A robot's swinging brush head rests, through a block 50 mm wide, on the head of an adjustable M8 bolt, and this part holds that bolt on the front face of a slotted beam 40 mm high. The bolt's axis lies 10 mm below the beam's lower edge in the middle, with its head 39 mm ahead of the face; the beam's slots take M5 nuts 10 and 30 mm above that edge, and the upper one also holds a 16 mm post in the middle for the raised head. The bolt is pushed back with up to 240 N, in spray; 200 a year.

The bolt has to sit below the beam, so the part is a plate that hangs down past its edge. I make it from 4 mm 5052-H32, laser-cut and bent to a U.

The web is 70 mm wide and 63 mm high. Four M5 holes, 15 mm either side of the middle, use both slots and leave 2 mm between the post and a 10 mm washer. A fifth passes the post's screw, and an 8.5 mm hole takes the bolt with a nut on each side.

At the beam's edge the push bends the web with 240 N × 10 mm. On the web alone, 187 mm³, that is 13 MPa.

The cheeks stiffen the web and reach 39 mm forward, level with the bolt's head. They stand 62 mm apart inside, clear of the 50 mm block. Each has an 8 mm hole.

The model, in OpenSCAD:

```openscad
// Stop bracket. X runs forward from the beam's front face and Y sideways from its middle; the beam's lower edge is at Z = 105.

$fn = 96;

// clearance holes
CLEAR_5 = 5.5;
CLEAR_8 = 8.5;
CELL = 20;
RAIL_Z = 125;
RAIL_TOP = RAIL_Z + CELL;
SLOT_Z = [RAIL_Z - CELL / 2, RAIL_Z + CELL / 2];
STOP_T = 4;
STOP_Y = 35;
STOP_REACH = 39;
STOP_BOTTOM = 82;
STOP_BOLT_Z = 95;
STOP_SCREW_Y = 15;
STOP_BEND = 5;
eps = 0.01;
SPARE = 20;  // extra stock beyond the cheek's outline

module rounded(r) {
    offset(r = r) offset(delta = -r) children();
}

// Section of the bent sheet, with its flanges running past the reach.
module folded() {
    difference() {
        rounded(STOP_BEND + STOP_T)
            translate([0, -STOP_Y])
                square([STOP_REACH + SPARE, 2 * STOP_Y]);
        rounded(STOP_BEND)
            translate([STOP_T, -STOP_Y + STOP_T])
                square([STOP_REACH + 2 * SPARE, 2 * (STOP_Y - STOP_T)]);
    }
}

// Side outline, X by Z; its square back corners lie behind the sheet.
module cheek() {
    difference() {
        rounded(5)
            polygon([
                [-SPARE, STOP_BOTTOM], [24, STOP_BOTTOM], [STOP_REACH, 96],
                [STOP_REACH, 106], [22, RAIL_TOP], [-SPARE, RAIL_TOP]
            ]);
        translate([26, 102]) circle(4);
    }
}

// Hole along X through the web.
module through(d, y, z) {
    translate([-eps, y, z])
        rotate([0, 90, 0])
            cylinder(d = d, h = STOP_T + 2 * eps);
}

module stop_bracket() {
    difference() {
        intersection() {
            translate([0, 0, STOP_BOTTOM - 1])
                linear_extrude(RAIL_TOP - STOP_BOTTOM + 2)
                    folded();
            rotate([90, 0, 0])
                linear_extrude(2 * STOP_Y + 2, center = true)
                    cheek();
        }
        for (y = [-STOP_SCREW_Y, STOP_SCREW_Y], z = SLOT_Z)
            through(CLEAR_5, y, z);
        through(CLEAR_5, 0, SLOT_Z[1]);
        through(CLEAR_8, 0, STOP_BOLT_Z);
    }
}

stop_bracket();
```
